- Covers the upper half of a robot's left drive wheel and holds an ultrasonic sensor that looks sideways.
- Datum: the outer face of a steel chassis flange, on the cover's middle line, at floor level; x rearward, y up, z outward.
- Flange: M5 threads at x ±120, y 208.
- Wheel: radius 100, axle at x -3, y 100, outer face at z -8.
- Sensor: snaps into a 3 mm wall through an opening 40 x 17 mm with round ends, centred at x -80, y 200. Its face is 45 x 22, and it reaches 12 mm inward. The flange is open behind it for the lead.
- Keep within 20 mm of the flange, as the robot passes close to walls.
- Scrapes, spray, detergent.
- 300 a year, and 300 for the right side with the sensor mirrored.

A shallow shell of this size at 600 a year, left and right together, suits vacuum forming: one cheap tool and 3 mm ABS sheet. The outline is symmetrical about its middle, so the same tool serves both sides. Only the sensor's slot is routed in a different place.

The shell is 14 mm deep. That just takes the sensor's 12 mm, and leaves 6 mm of the permitted room. It is a trapezoid, 196 mm wide at the bottom, 286 at the top and 133 high. The wide top reaches past the wheel, to the screws at ±120 mm. The lower edge ends 96 mm above the floor, near axle height.

The sides have 2 degrees of draft and 4 mm outer edges, so the sheet leaves the tool. A dish, 7 mm deep, stiffens the flat face below the screws.

Two M5 screws hold the cover. Its skin stands 11 mm off the flange there, so each screw needs a spacer behind it, or tightening would dent the shell.

The model, in CadQuery:

```python
"""Left wheel cover."""

from math import cos, radians, sqrt, tan

import cadquery as cq

SIDES = (-1, 1)  # left, right
SKIN = 3
SONAR_SIZE = (45, 22)
WHEEL_COVER_Y, WHEEL_COVER_Z, WHEEL_COVER_HALF, WHEEL_COVER_SCREW = (264, 278), (96, 229), (98, 143), (120, 208)
WHEEL_SONAR = (80, 200)
PLAY = 0.2


def both(half):
    """The whole outline from its half at positive first coordinates."""
    return half + [(-u, *rest) for u, *rest in reversed(half)]


def wheel_cover_form(t):
    """z is outward from the rim, y is up from the floor."""
    depth, r = WHEEL_COVER_Y[1] - WHEEL_COVER_Y[0], 4
    half = list(zip(WHEEL_COVER_HALF, WHEEL_COVER_Z))

    # the walls lean in by 2 degrees; the outline has its nominal inset 12 below the rim
    corner, taper = 8, 2
    inset = r - 0.5 + (12 + PLAY) * tan(radians(taper)) - (r - t) / cos(radians(taper))
    body = (
        cq.Workplane("XY", origin=(0, 0, PLAY))
        .polyline(both(half))
        .close()
        .offset2D(-corner)
        .offset2D(corner - inset, "arc")
        .extrude(depth - t - PLAY, taper=taper)
        .faces(">Z")
        .edges()
        .fillet(r - t)
    )

    # dish with 45 degree sides, drawn at its wide end above the cover
    edge = 2 + t
    low, high = depth - 5, depth + 4
    dish = (
        cq.Workplane("XY", origin=(0, 0, high))
        .polyline(both([(76, 126), (92, 168)]))
        .close()
        .offset2D(high - low + edge * sqrt(2), "intersection")
        .extrude(-(high - low + edge), taper=45)
        .edges("not >Z")
        .fillet(edge)
    )
    return body.cut(dish)


side = -1

result = (
    wheel_cover_form(0)
    .cut(wheel_cover_form(SKIN))
    .copyWorkplane(cq.Workplane("XY"))
    .pushPoints([(s * WHEEL_COVER_SCREW[0], WHEEL_COVER_SCREW[1]) for s in SIDES])
    .circle(5.5 / 2)
    .cutBlind(20)
    .copyWorkplane(cq.Workplane("XY"))
    .pushPoints([(side * WHEEL_SONAR[0], WHEEL_SONAR[1])])
    .slot2D(SONAR_SIZE[0] - 5, SONAR_SIZE[1] - 5)
    .cutBlind(20)
)
```
